A pool cleaner is charged through a socket on its top. In the water, a hand-tightened cap must keep that socket dry at 2 m depth.

Requirements, with heights from the top of the socket's flange:
- External thread M24 × 2, 6.5 mm long, starting at the flange, which is 26.4 mm across.
- A shoulder at 12 mm carries an O-ring of 18 × 1.5 mm round an 18 mm neck. The neck ends at 21 mm. Squeeze the ring by about a quarter, however hard the owner turns.
- The socket stands in a well 37.8 mm across at its floor; the casing round it slopes, from about level with the flange on one side to about 6.5 mm above it on the other.
- A retaining strap has its eye at the top centre.
- The owner must see water in the port before opening it.
- Wet fingers, sun, chlorine.
- Production is 40,000 a year.

Seeing into the port calls for a clear material, so the cap is moulded in polycarbonate. The mould makes a plain bore, and the M24 × 2 thread is tapped afterwards, which spares an unscrewing core.

The mouth lands on the socket's flange and stops the cap there. The sealing face lies 13.15 mm up, which leaves 1.15 mm for the 1.5 mm ring: a squeeze of 23% that the owner's strength cannot change. The water, with about 7 N, only presses the cap on. What loads the thread is the owner: a hard turn of 2 N m, at a friction of 0.2, pulls with about 370 N, which the three engaged turns take at under 2 MPa of shear.

The inside clears the neck's end by 1.3 mm. The skirt has 24 small ribs and is 32.6 mm across them, which fits the well. Where the casing is highest, the cap's lowest 6.5 mm or so lies in the well, and about 5 mm of the ribs still stands above it, where fingers reach them. Higher up the cap narrows to about 27 mm and has twelve flutes. A 9 mm neck on top takes the strap's eye. From a plain boss, which narrows upward, the eye would slip off, so the neck has a head 11 mm across and 1.5 mm thick. The 2.5 mm under the head leave an eye 2 mm thick free to turn. The strap's designer is asked for an elastic eye of that thickness with a 9.3 mm hole, which stretches by 18% to pass the head. Two slides in the mould form the neck, and draw back before the mould opens.

CAD program (build123d, mm):

```python
"""Port cap. Screws on the M24 x 2 neck of the charging port; its origin is the middle of its mouth."""

import math
from build123d import *

FINE_DRAFT = 0.6  # on deep walls, ribs and seats
PORT_Z = 232
PORT_THREAD = 24
PORT_PITCH = 2
PORT_GRIP = 9.5
PORT_SHOULDER = 244
O_RING_ROOM = 1.15


def slope(degrees):
    return math.tan(math.radians(degrees))


def post(d, foot, tip, at=(0, 0), draft=FINE_DRAFT):
    """A round boss or core pin along z, d across at its foot and narrowing to its tip."""
    plane = Plane((*at, foot), z_dir=(0, 0, tip - foot), x_dir=(1, 0, 0))
    h = abs(tip - foot)
    return Solid.make_cone(d / 2, d / 2 - h * slope(draft), h, plane) if draft else Solid.make_cylinder(d / 2, h, plane)


def outline(points, plane=Plane.XY):
    """A face through corners (u, v) or (u, v, radius)."""
    face = Face(Wire.make_polygon([p[:2] for p in points]))
    for u, v, r in (p for p in points if len(p) > 2 and p[2]):
        face = face.fillet_2d(r, [face.vertices().sort_by_distance((u, v, 0))[0]])
    return plane * face


def turned(points):
    """A body of revolution about z, from its section (r, z) or (r, z, radius)."""
    return Solid.revolve(outline(points, Plane.XZ), 360, Axis.Z)


def around(shape, count, start=0):
    return [shape.rotate(Axis.Z, start + k * 360 / count) for k in range(count)]


seat, root = PORT_SHOULDER - PORT_Z + O_RING_ROOM, (PORT_THREAD - PORT_PITCH) / 2
with BuildPart() as cap:
    add(turned([(PORT_THREAD / 2, 0), (15.6, 0), (15.4, seat - 1, 0.8), (13.8, seat + 1), (13.4, 24.5, 1.5), (0, 24.5), (0, 22.3), (9.35, 22.3),
                (9.5, seat), (root, seat), (root + 0.05, PORT_GRIP), (PORT_THREAD / 2, PORT_GRIP)]))
    add(around(post(1.8, 0, seat - 1.5, (15.4, 0)), 24))  # knurl
    add(around(post(3, 25, seat + 1.5, (14.1, 0)), 12), mode=Mode.SUBTRACT)  # flutes
    add([post(9, 24, 28, draft=0), post(11, 27, 28.5, draft=20)])  # the strap's button: a neck, and a head that keeps the eye on it
    add(post(4.8, 29, 24.5, draft=5), mode=Mode.SUBTRACT)

result = cap.part
```
